- One of two side plates that form a robot's forearm, from a drive collar down to the wrist. Their inner faces are 60 mm apart.
- Datum: wrist axis x = z = 0, z up the arm.
- Wrist: a bush of 9 mm sits in each plate on that axis.
- Collar: flat side 44 mm wide, z = 202 to 210.
- Wrist servo, between the plates: four M2.5 screws in the back plate, at x = ±10.5, z = 65 and 76. The front plate takes only the two at z = 76, since the servo's gear runs behind the others.
- Forearm covers: a screw at z = 20 and one at z = 178, x = 0.
- The front plate also carries a small board on its inner face, with holes 24 mm apart at z = 95, between the servo and the drive that hangs from the collar.
- Load: the wrist drive yields at 4.8 N m. A blocked hand then bends the pair with 15 N m at the collar, in the plane of the plates.
- Four plates a year.

I make front and back the same, with every hole in both, so there is one drawing and one spare. A flat 4 mm plate is enough. Each takes 7.5 N m, which in the 34 mm wide body is under 10 MPa away from the holes. The thickness serves the M3 threads for covers and board, eight turns each.

The joint at the collar is the critical place, since screws near the middle would let the plate creep round. The head therefore widens to 44 mm, the collar's full flat, and has two 3 mm dowels 34 mm apart. Each carries 7.5 / 0.034 = 220 N. Two M3 screws between them only clamp.

At the wrist the plate narrows to 22 mm, with 6.5 mm of metal beside the bush's seat. The outline is cut by laser; seat, threads and dowel holes are made in a jig, because their places matter more than the edge.

The model, in CadQuery:

```python
"""Fork plate. The same plate in front and behind; the servo ties the two together. Two dowels in its head take the bending: 15 N m are 220 N on each."""

import cadquery as cq

CLEAR = {2: 2.4, 2.5: 2.9, 3: 3.4, 4: 4.5, 5: 5.5, 6: 6.6, 8: 9}
PILOT = 1.5
PLATE_T = 8
DOWEL_D = 3
CHEEK = 8
FOREARM = 265
FOREARM_FOOT_Z = -46
FORK_Y, FORK_T, FORK_W, FORK_END, FORK_SCREW_X, FORK_COVER_ZS = 30, 4, 34, 11, 11, (20, 178)
FORK_HEAD = (44, 12)
FORK_PIN_X = 17
FORK_BOARD_Z, FORK_BOARD_HOLES = 95, 24  # above the wrist
SERVO_HOLES = [(x, y) for y in (-20, -31) for x in (-10.5, 10.5)]
WRIST_MODULE = 1
WRIST_TEETH = 45
BUSH_D = 9


def both(v):
    return -v, v


SEAT_Z = CHEEK + 1 - PILOT  # from the face of the driven plate to the front of the gear case
FOREARM_FOOT_LOW = FOREARM_FOOT_Z - PLATE_T
COLLAR_LOW = FOREARM + FOREARM_FOOT_LOW - SEAT_Z - PILOT
COLLAR_SCREW_Z = COLLAR_LOW + (PLATE_T + PILOT) / 2
WRIST_GEARS = WRIST_MODULE * WRIST_TEETH

FORK_SCREWS, FORK_PINS = ([(x, COLLAR_SCREW_Z) for x in both(at)] for at in (FORK_SCREW_X, FORK_PIN_X))
FORK_SERVO_SCREWS = [(x, WRIST_GEARS - y) for x, y in SERVO_HOLES]
FORK_COVER_SCREWS = [(0, z) for z in FORK_COVER_ZS]
SERVO_BOARD_SCREWS = [(x, FORK_BOARD_Z) for x in both(FORK_BOARD_HOLES / 2)]

# The outer face of the back plate of the forearm.
face = cq.Plane(origin=(0, FORK_Y + FORK_T, 0), xDir=(-1, 0, 0), normal=(0, 1, 0))
top, (head, head_h) = COLLAR_LOW + PLATE_T, FORK_HEAD

# Corners (x, z, radius) of one half of the outline.
half = [
    (FORK_END, -FORK_END, FORK_END - 0.5),
    (FORK_END, 8, 20),
    (FORK_W / 2, 24, 20),
    (FORK_W / 2, top - 2 * head_h, 10),
    (head / 2, top - head_h, 10),
    (head / 2, top, 2),
]
corners = [(x, z) for x, z, r in half] + [(-x, z) for x, z, r in reversed(half)]

plate = cq.Workplane(face).polyline(corners).close().extrude(-FORK_T)
for x, z, r in half:
    corner_pair = cq.selectors.BoxSelector(
        (-x - 0.1, FORK_Y - 1, z - 0.1), (x + 0.1, FORK_Y + FORK_T + 1, z + 0.1)
    )
    plate = plate.edges("|Y").edges(corner_pair).fillet(r)

result = (
    plate
    .pushPoints([(0, 0)]).hole(BUSH_D)
    .pushPoints(FORK_SCREWS).hole(CLEAR[3])
    .pushPoints(FORK_PINS).hole(DOWEL_D + 0.01)
    .pushPoints(FORK_SERVO_SCREWS).hole(CLEAR[2.5])
    .pushPoints(FORK_COVER_SCREWS + SERVO_BOARD_SCREWS).hole(3)
)
```
